A small gear on the back of a motor's rotor drives a second encoder. It transmits nothing but the drag of one small ball bearing, at up to 1,200 rpm, and runs dry.

Depths are from the front face of the joint's housing. The rotor offers a flat face at 25.7, a boss of Ø9 and two holes of Ø1.5, 1.5 deep, on opposite sides at 6.6 mm radius. The gear must never shift in angle against the rotor. It drives a wheel of 48 teeth, module 0.4, 20°, whose axis is 17.6 mm away and whose teeth lie at 26.2 to 27.5. A fixed plate begins at 28. Total backlash of 0.16 mm is allowed, as the reading tolerates many degrees. We make 1,500 joints a year with one each.

With 17.6 mm between the axes, 2 × 17.6 / 0.4 − 48 leaves 40 teeth and a tip circle of Ø16.8. The load is next to nothing, so PA6 will do; it runs dry, and teeth this fine come straight out of a mould.

The gear is a flat ring 1.8 mm thick. It starts on the rotor's face and covers the wheel's full width, 0.5 mm short of the fixed plate. Two moulded pegs, Ø1.4 × 1.2, sit in the rotor's holes. If the adhesive lets go, their 0.1 mm of play lets the gear turn by 0.9°. The reading tolerates that, but the gear must never shift, so the pegs as drawn miss this need. They must be moulded at Ø1.55 ± 0.02, to press into the holes without play. They end just inside the tooth roots. The bore is Ø9.1; the 0.1 mm of play is filled with adhesive. Each tooth is thinned by 0.08 mm, half the allowed backlash, and the roots are cut 0.6 mm deep, so swelling or a little run-out cannot jam the mesh. Cavity and core part at the front face, with the pegs and the bore on the core.

The part in FreeCAD (millimetres):

```python
"""Counting pinion. A ring round the rotor's boss. It only counts turns, and the rear plate keeps its pegs in their holes."""

import math
import FreeCAD as App
import Part
from FreeCAD import Vector

EDGE = 0.3  # broken edges and lead-ins
MODULE = 0.4
PRESSURE_ANGLE = 20
DISC_BACK_Z = 25.7
HUB_BOSS_D = 9
PINION_TEETH = 40
COUNT_BACKLASH = 0.16
COUNT_DEDENDUM = 1.5
DRIVE_PEG_D, DRIVE_PEG_L, DRIVE_PEG_R, DRIVE_PEGS = 1.4, 1.2, 6.6, 2  # on the pinion, in holes of the rotor disc
WHEEL_BACK_Z = 27.5
MOULD_PLAY = 0.1


def polar(r, angle):
    return Vector(r * math.cos(math.radians(angle)), r * math.sin(math.radians(angle)), 0)


def chamfered(outline):
    """The (radius, depth) corners of a turned outline, with its chamfers cut."""
    corners = [Vector(p[0] / 2, 0, p[1]) for p in outline]
    points = []
    for k, (p, corner) in enumerate(zip(outline, corners)):
        if len(p) == 2:
            points.append(corner)
        else:
            points += [corner + (corners[n % len(corners)] - corner).normalize() * p[2] for n in (k - 1, k + 1)]
    return points


def half_section(outline):
    points = chamfered(outline)
    return Part.Face(Part.makePolygon(points + points[:1]))


def gear_outline(teeth, thinner, addendum=1.0, dedendum=1.25):
    """Involute teeth, the first one on +X, each thinner by so much at the pitch circle."""
    alpha = math.radians(PRESSURE_ANGLE)
    pitch = MODULE * teeth / 2
    base, tip, root = pitch * math.cos(alpha), pitch + MODULE * addendum, pitch - MODULE * dedendum
    thick = MODULE * math.pi / 2 - thinner

    def half(r):
        roll = math.acos(min(base / r, 1))
        return math.degrees(thick / (2 * pitch) + math.tan(alpha) - alpha - math.tan(roll) + roll)

    foot, step = root + MODULE / 4, 360 / teeth  # below the foot the root is rounded
    start = max(base, foot)
    radii = [start + (tip - start) * share for share in (0, 0.12, 0.35, 0.65, 1)]

    def flank(a, side):
        edges = []
        if start > foot:
            edges.append(Part.makeLine(polar(foot, a + side * half(start)), polar(start, a + side * half(start))))
        curve = Part.BSplineCurve()
        curve.interpolate([polar(r, a + side * half(r)) for r in radii])
        edges.append(curve.toShape())
        return edges

    edges = []
    for k in range(teeth):
        a = k * step
        edges += flank(a, -1)
        edges.append(Part.Arc(polar(tip, a - half(tip)), polar(tip, a), polar(tip, a + half(tip))).toShape())
        edges += flank(a, 1)[::-1]
        edges.append(Part.Arc(polar(foot, a + half(start)), polar(root, a + step / 2), polar(foot, a + step - half(start))).toShape())
    return Part.Face(Part.Wire(edges))


PINION_D, PINION_BORE = MODULE * (PINION_TEETH + 2), HUB_BOSS_D + MOULD_PLAY

gear = gear_outline(PINION_TEETH, COUNT_BACKLASH / 2, dedendum=COUNT_DEDENDUM)
gear = gear.translated(Vector(0, 0, DISC_BACK_Z)).extrude(Vector(0, 0, WHEEL_BACK_Z - DISC_BACK_Z))

section = half_section([(PINION_BORE, DISC_BACK_Z, EDGE), (PINION_D + 0.02, DISC_BACK_Z), (PINION_D + 0.02, WHEEL_BACK_Z, EDGE), (PINION_BORE, WHEEL_BACK_Z)])
ring = section.revolve(Vector(0, 0, 0), Vector(0, 0, 1), 360)
ring = ring.rotated(Vector(0, 0, 0), Vector(0, 0, 1), 180 / PINION_TEETH)  # its seam lies between two teeth
pinion = gear.common(ring)

pegs = [
    Part.makeCylinder(DRIVE_PEG_D / 2, DRIVE_PEG_L, polar(DRIVE_PEG_R, k * 360 / DRIVE_PEGS) + Vector(0, 0, DISC_BACK_Z), Vector(0, 0, -1))
    for k in range(DRIVE_PEGS)
]
pinion = pinion.fuse(pegs)
peg_ends = [e for e in pinion.Edges if abs(e.CenterOfMass.z - (DISC_BACK_Z - DRIVE_PEG_L)) < 0.01]
pinion = pinion.makeChamfer(0.2, peg_ends)

result = pinion
Part.show(result)
```
